The flange passes a robot joint's torque from its reducer to the neighbouring link. Both sides are closed, so the link's screws can only be reached from the side, through a 5 mm gap.

Heights from the face that meets the link, positive toward the reducer:

- Link: bore Ø110, 3.5 mm deep; ten M4 hexagon screws, 7 mm across flats, already standing in it on Ø98; hollow Ø88 below; an M3 locating screw coming in radially 3 mm below the face.
- Reducer: face at 7.5 mm, Ø85, centring bore Ø66 x 2.5, sixteen M4 threads on Ø77.
- Hollow shaft Ø18.03, pressed in, its end at -3 mm; cables run through its Ø15 bore.
- Shaft seal Ø29 x 4, flush with the reducer's face, round a Ø21 shaft that turns in it and ends at 3.5 mm.
- This piece also carries the rubber band that seals the gap.

Peak torque is 207 N·m. Yearly need: 6,000.

The link's screws are in place first, so the flange has to pass over them. Ten Ø8.6 keyholes clear the 8.1 mm hexagon corners; a 10° twist brings the screws into 4.5 mm slots.

Each head bears on a round face of at least Ø5.88, of which the open slot leaves 7.4 mm². At 4.5 kN that is 610 MPa, over twice the yield of 6061 aluminium, so I use 42CrMo4, quenched and tempered. It is turned, then drilled and milled.

The rim is 4.3 mm thick: 3.5 mm fill the link's bore and 0.8 mm stand in the gap as the band's ledge. A Ø87 spigot goes 4.5 mm into the link. It hides the reducer's sixteen screw heads in counterbores and has a slot for the locating screw.

Friction at the ten screws holds 10 × 4500 × 0.15 × 0.049 = 330 N·m. The bore grips the shaft over 5.7 mm, with the seal's seat behind it.

The model, in build123d:

```python
"""Large output flange."""

import math
from build123d import *

CLEARANCE = {2: 2.4, 3: 3.4, 4: 4.5}
SOCKET_HEAD = {2: (3.8, 1.5), 3: (5.5, 2.5), 4: (7, 3)}
LEAD_IN = 0.5
SLIP = 0.02
COUPLING_PLAY = 0.05
SEAM = 5  # gap between two modules, through which a spanner reaches the coupling screws
LEDGE = 0.8  # the flange stands this far into the seam and carries the sealing band
STEP = 0.5  # the barrel stands this far over neck and branch
SPIGOT = 4.5  # height of a flange's slotted spigot
SLOT_WIDE, SLOT_DEEP = 3.2, 1.5  # for the locating screw
SHIELD_PLATE = 3
SHIELD_LIP = 1.5
WAVE_SPRING = 1
RING_GAP, RING_THICK, WHEEL_THICK, WASHER_THICK = 0.8, 1, 1.5, 1
WHEEL_AT = RING_GAP + RING_THICK
DISCS_AT = WHEEL_AT + WHEEL_THICK + WASHER_THICK
DISC_CONE, SHIM = 0.25, 0.5  # the shim is chosen in steps of 0.1 to leave this cone, where the discs' force hardly changes with their height
HUB_PILOT = 1.5
POST = 15
CAP_POST = 10
PLATE_THICK = 3
PLATE_TOP = POST + PLATE_THICK
BOARD_AT, BOARD_THICK = PLATE_TOP + POST, 1.6


class Size:
    """One size of joint module. z runs along the joint's axis toward the cap, x along the branch."""

    def __init__(self, **sizes):
        self.__dict__.update(sizes)
        self.barrel = self.neck + STEP
        self.seat = self.branch - self.recess  # the branch's coupling face
        self.flange = self.recess + LEDGE  # thickness of a keyhole flange
        self.face = self.rim - SEAM - self.recess  # the output's coupling face
        self.gear_front = self.face + self.flange_hub
        self.floor = self.bulkhead + self.bulkhead_thick
        self.front_bearing = self.nose + self.seal[1] + SHIELD_LIP
        self.rear_bearing = self.shield - SHIELD_LIP - WAVE_SPRING - self.bearing[2]
        self.brim_thread = self.brim_screw - self.brim - self.outer_wide + 1.2
        self.deck = self.shield - SHIELD_PLATE  # where the end shield seats
        self.hub_at = self.shield + DISCS_AT + DISC_CONE + self.discs * self.disc[2] + SHIM
        self.hub_stop = self.hub_at + HUB_PILOT  # the rotor hub stops on this shoulder
        self.cap_seat = self.shield + BOARD_AT + BOARD_THICK + CAP_POST


LARGE = Size(
    name="Large", neck=57.5, rim=-66, branch=69.5, crease=((0, -26.5), (30, -37), (58, -61.5)),
    cap_seam=43, cap_top=75, cap_edge=8, cap_wall=2.8, bead=60.5, bead_wide=7, cap_screws=4, post_circle=48, well=8,
    # coupling
    recess=3.5, pilot=55, screw=4, screws=10, screw_circle=49, screw_long=12, washer=0, thread=9, keyhole=8.6, twist=10, spigot=43.5,
    # inside of the housing
    room=55, bulkhead=-33, bulkhead_thick=5, nose=-41, nose_r=22.5, sleeve=46, rib_top=-20,
    pocket=53.5, pocket_floor=28, boss=8, window=(-10, 24, 18), tie_at=34,
    # size 25 reducer
    gear="SHG-25-120", gear_bore=55, ratio=121, gear_screws=12, brim_circle=51, brim_screw=30, brim=3, race=42.5, outer_wide=19, spline_wide=11, spline_circle=38.5,
    spline_screws=16, spline_screw=14, spline_grip=7.5, teeth=31.5, spline_pilot=(33, 2.5), cam=(-63, -53), cam_bore=23, flange_hub=7.5, o_ring=(90, 1.5), circlip=(22, 1.2),
    # motor, brake, encoders and drive
    stator=85, stator_bore=52, stack=(-20, 8), end_turns=7, rotor_seat=28, shaft_bore=19, bearing=(25, 37, 7), bearing_name="6805", inner_ring=28.8, seal=(32, 4), inner_seal=(21, 29, 4),
    shield=23, plate=52, hub_thread=24, friction=40, shim=35, reader=(17, 36, 270), code_ring=(49, 30), tube=(18, 15), hub_screw=170,
    wheel=(28, 18.5, 1.5), flank=38, spoke=5.5, spoke_root=8, pin=(31.5, 205), pin_stem=6, pin_head=11, bush=12, bush_collar=14, brake="Large brake",
    disc=(39.6, 25.5, 0.5, 1.3), discs=3, disc_force=110, lead_hole=(37.5, 8), board=52.5, grommet=(4, 9),
    sockets=dict(J1=(-31, 0), J2=(30, 0), J3=(0, 30), J4=(-14, -12), J5=(37, -11), J6=(-38, -11), J7=(-6, -37), J8=(6, -37)),
    leads=dict(J1=32, J2=38, J3=55, J4=34, J5=55, J6=46, J7=55, J8=50), arch=10, motor_leads=("AWG16 PTFE", 9.5, 2.1), shaft_net="+48V",
    rated=140, peak=207, speed=150, motor_torque=2.3,  # the brake slips at 2.1 N m on the rotor
    grams=dict(flexspline=115, outer=510, inner=405, spline=205, cam=205, stator=640, rotor=270, ring=16, reader=4, disc=2.8, inner_seal=2.5, shim=1.8))


def polar(r, angle):
    return r * math.cos(math.radians(angle)), r * math.sin(math.radians(angle))


def spaced(count):
    """Evenly spaced angles that straddle the x axis."""
    return [(k + 0.5) * 360 / count for k in range(count)]


def circle_of(r, count):
    return [polar(r, a) for a in spaced(count)]


def section(points):
    """A half section (radius, z), to revolve about z."""
    with BuildSketch(Plane.XZ) as half:
        with BuildLine():
            Polyline(*points, close=True)
        make_face()
    return half.sketch


def keyholes(s):
    with BuildSketch() as holes:
        for angle in spaced(s.screws):
            with BuildLine(mode=Mode.PRIVATE) as way:
                CenterArc((0, 0), s.screw_circle, angle, s.twist)
            SlotArc(way.edge(), CLEARANCE[s.screw])
            with Locations(polar(s.screw_circle, angle + s.twist)):
                Circle(s.keyhole / 2)
    return holes.sketch


def locating_slot(s):
    with BuildSketch() as slot:
        with Locations((s.spigot - SLOT_DEEP + SLOT_WIDE, 0)):
            SlotOverall(2 * SLOT_WIDE, SLOT_WIDE)
    return slot.sketch


def flange_edge(s, thick):
    """Spigot, coupling face and pilot rim that all flanges share."""
    rim = s.pilot - COUPLING_PLAY
    return [(s.spigot - LEAD_IN, -SPIGOT), (s.spigot, LEAD_IN - SPIGOT), (s.spigot, 0), (rim - LEAD_IN, 0), (rim, LEAD_IN), (rim, thick)]


SHAFT_SEAT, NOSE_ROOM = -3, 0.8  # where the output shaft stands in its flange, and the room there round the rotor shaft's nose


def shaft_seat_top(s):
    return s.flange_hub - s.inner_seal[2] - NOSE_ROOM


def output_flange_outline(s):
    """Outside and bore, each from the spigot to the reducer. The bore holds the output shaft and the inner seal."""
    pilot, top, bore, mouth = s.spline_pilot[0] - SLIP, s.flange_hub + s.spline_pilot[1] - 0.5, s.tube[0] / 2, s.tube[1] / 2
    room, seal, ledge, floor = s.inner_seal[0] / 2 + NOSE_ROOM, s.inner_seal[1] / 2, s.flange_hub - s.inner_seal[2], shaft_seat_top(s)
    outside = [*flange_edge(s, s.flange), (s.race, s.flange), (s.race, s.flange_hub), (pilot, s.flange_hub), (pilot, top - 0.4), (pilot - 0.4, top)]
    inside = [(mouth + 1, -SPIGOT), (mouth, 1 - SPIGOT), (mouth, SHAFT_SEAT), (bore, SHAFT_SEAT), (bore, floor - 0.3), (bore + 0.3, floor), (room, floor), (room, ledge),
              (seal, ledge), (seal, s.flange_hub - LEAD_IN), (seal + 0.3, s.flange_hub), (pilot - 3, s.flange_hub), (pilot - 3, top)]
    return outside, inside


def turned(outline):
    outside, inside = outline
    return section([*outside, *inside[::-1]])


def counterbore(d):
    return SOCKET_HEAD[d][0] + 0.5


s = LARGE

with BuildPart() as flange:
    revolve(turned(output_flange_outline(s)), Axis.Z)
    extrude(keyholes(s), amount=s.flange, mode=Mode.SUBTRACT)
    extrude(locating_slot(s), amount=-SPIGOT, mode=Mode.SUBTRACT)
    with Locations(Plane.XY.offset(-SPIGOT).reverse()):
        with Locations(*circle_of(s.spline_circle, s.spline_screws)):
            CounterBoreHole(CLEARANCE[s.screw] / 2, counterbore(s.screw) / 2, SPIGOT + s.flange_hub - s.spline_grip)

result = flange.part
```
